The housing is the barrel of a 1.5 kW servo motor. It holds the stator and joins two end shields. Distances run back from its front end; left and right are seen from there.
- Shield joints 93 mm apart; spigots 118.96 mm (front) and 120.96 mm (rear), each 5 long.
- Steel stator stack, 120.2 mm across, from 16 to 72, fitted from the rear. It passes on 21.5 N m and about 85 W, with the housing at up to 100 °C. A 4 mm dowel clocks it at 67.5, 15.5 right.
- Four M6 screws at each end on a 137 circle, 11° anticlockwise of the diagonals as seen from the front, reaching in 13.5 (front) and 19 (rear).
- Flat top, 65 above the axis: foot 53 wide centred at 70.5, with M3 screws 45 x 25 apart reaching in 3.9; M4 earth screw at 61.5, 9 left; three 1.9 mm leads at 83, 9 apart.
- M8 screws with 13 mm heads pass along the corners on a 145 circle.
- At most 65 mm from the axis to either side and below; hosed down; 20,000 a year.

The outline is the same over the full length, so the housing is an extrusion in 6063-T6, sawn and bored.

The bore steps from 119 to 120 to 121 mm toward the rear. The stack passes the rear seat freely and stops on a 0.5 mm shoulder. Its 0.2 mm of interference loses 0.11 at 100 °C, and the 0.09 left still holds the torque.

The wall is 5 mm at the middle of each side. Grooves 3.9 wide and 3.5 deep lie further out, where the round bore leaves more metal. Twenty-two of them add about 140 mm to an outline of 495. The top has only the outer two of each band, which leaves a 53.3 mm flat for the foot.

The corners are cut back to 65.8 mm from the axis, so a 13 mm screw head passes with about 0.2 mm to spare. A 26 x 11 slot lets the leads in behind the stack.

The model, in CadQuery:

```python
"""Housing.

z = 0 is its front end, and the body runs back to z = -93; seen from the front, x is to the right and y is up.
Values named ..._Z count from the motor's mounting face, 18.5 mm ahead of that end, and are negative toward the rear.
"""

import math
import cadquery as cq

FRAME = 130
LEAD_IN = 0.5
PITCH = {3: 0.5, 4: 0.7, 5: 0.8, 6: 1}
DRILL_POINT = 140
HOUSING_Z = -18.5
HOUSING_L = 93
LOBE = 44.5  # half width of each side, between the corner reliefs
LOBE_R = 4
RELIEF_FLAT = 4
GROOVES = (23.5, 29, 34.5)  # from the middle of a side; the top has the outer two
GROOVE_W, GROOVE_DEPTH, GROOVE_R = 3.9, 3.5, 0.4
TIE_PCD, TIE_ANGLE = 137, 56
TIE_THREAD = (6, 21, 24)
FRONT_SEAT_D, STATOR_SEAT_D, REAR_SEAT_D = 119, 120, 121  # bored in steps from the rear
REAR_SEAT_L = 6
LEAD_SLOT = (26, 11)
LEAD_SLOT_Z = -100.5
EARTH_X, EARTH_Z = -9, -80
DOWEL_D = 4
DOWEL_X = 15.5
DOWEL_Z = -86
PEDESTAL_Z = -89
FOOT_HOLES = (45, 25)
SMALL_THREAD = (3, 4.7, 5.5)
STACK_Z = -34.5


def turned_by(point, angle):
    c, s = math.cos(math.radians(angle)), math.sin(math.radians(angle))
    return point[0] * c - point[1] * s, point[0] * s + point[1] * c


def revolved(points):
    """A half section from corners (r, z), revolved about Z."""
    return cq.Workplane("XZ").polyline(points).close().revolve(360, (0, 0, 0), (0, 1, 0))


def tapped_hole(size, threaded, drilled):
    """The room of a tapped hole that runs down from z = 0."""
    core = (size - PITCH[size]) / 2
    tip = drilled + core / math.tan(math.radians(DRILL_POINT / 2))
    return revolved([(0, 0), (size / 2, 0), (size / 2, -threaded), (core, -threaded), (core, -drilled), (0, -tip)]).val()


def frame_corners():
    """The square outline with relieved corners and grooved sides."""
    half, points = FRAME / 2, []
    for side in range(4):
        row = [(LOBE + RELIEF_FLAT, -LOBE), (half, -LOBE)]
        places = GROOVES[1:] if side == 1 else GROOVES
        for y in sorted(s * g for g in places for s in (-1, 1)):
            low, high, floor = y - GROOVE_W / 2, y + GROOVE_W / 2, half - GROOVE_DEPTH
            row += [(half, low), (floor, low), (floor, high), (half, high)]
        row += [(half, LOBE), (LOBE + RELIEF_FLAT, LOBE)]
        points += [turned_by(p, 90 * side) for p in row]
    return points


def housing_bore():
    """The bore from the rear end forward, as (r, z)."""
    front, stator, rear, shoulder = FRONT_SEAT_D / 2, STATOR_SEAT_D / 2, REAR_SEAT_D / 2, STACK_Z - HOUSING_Z
    seat = REAR_SEAT_L - HOUSING_L
    return [(rear + LEAD_IN, -HOUSING_L), (rear, 1 - HOUSING_L), (rear, seat), (stator, seat + 2), (stator, shoulder), (front, shoulder), (front, -1), (front + LEAD_IN, 0)]


def at_corner(edge):
    """Whether an upright edge belongs to a corner relief rather than a groove."""
    center = edge.Center()
    return min(abs(center.x), abs(center.y)) > LOBE - LOBE_R


housing = (
    cq.Workplane("XY")
    .polyline(frame_corners())
    .close()
    .extrude(-HOUSING_L)
    .edges("|Z")
    .filter(lambda e: not at_corner(e))
    .fillet(GROOVE_R)
    .edges("|Z")
    .filter(at_corner)
    .fillet(LOBE_R)
)
housing = housing.cut(revolved([(0, -HOUSING_L), *housing_bore(), (0, 0)]))

tie_hole = tapped_hole(*TIE_THREAD)
tie_holes = (
    cq.Workplane("XY")
    .polarArray(TIE_PCD / 2, TIE_ANGLE, 360, 4)
    .eachpoint(lambda loc: tie_hole.moved(loc), True)
)
housing = housing.cut(tie_holes).cut(tie_holes.mirror("XY", (0, 0, -HOUSING_L / 2)))

top = cq.Plane((0, FRAME / 2, -HOUSING_Z), (1, 0, 0), (0, 1, 0))  # its y runs rearward from the mounting face
foot_hole = tapped_hole(*SMALL_THREAD)
foot_holes = (
    cq.Workplane(top)
    .center(0, -PEDESTAL_Z)
    .rarray(*FOOT_HOLES, 2, 2)
    .eachpoint(lambda loc: foot_hole.moved(loc), True)
)
housing = housing.cut(foot_holes)

top_openings = (
    cq.Workplane(top)
    .pushPoints([(0, -LEAD_SLOT_Z)])
    .slot2D(*LEAD_SLOT)  # the phase leads pass here
    .pushPoints([(EARTH_X, -EARTH_Z)])
    .circle(2)  # M4 for the earth lug; thread and seat are masked from the paint
    .pushPoints([(DOWEL_X, -DOWEL_Z)])
    .circle(DOWEL_D / 2)  # H7
    .extrude(-10)
)
result = housing.cut(top_openings)
```
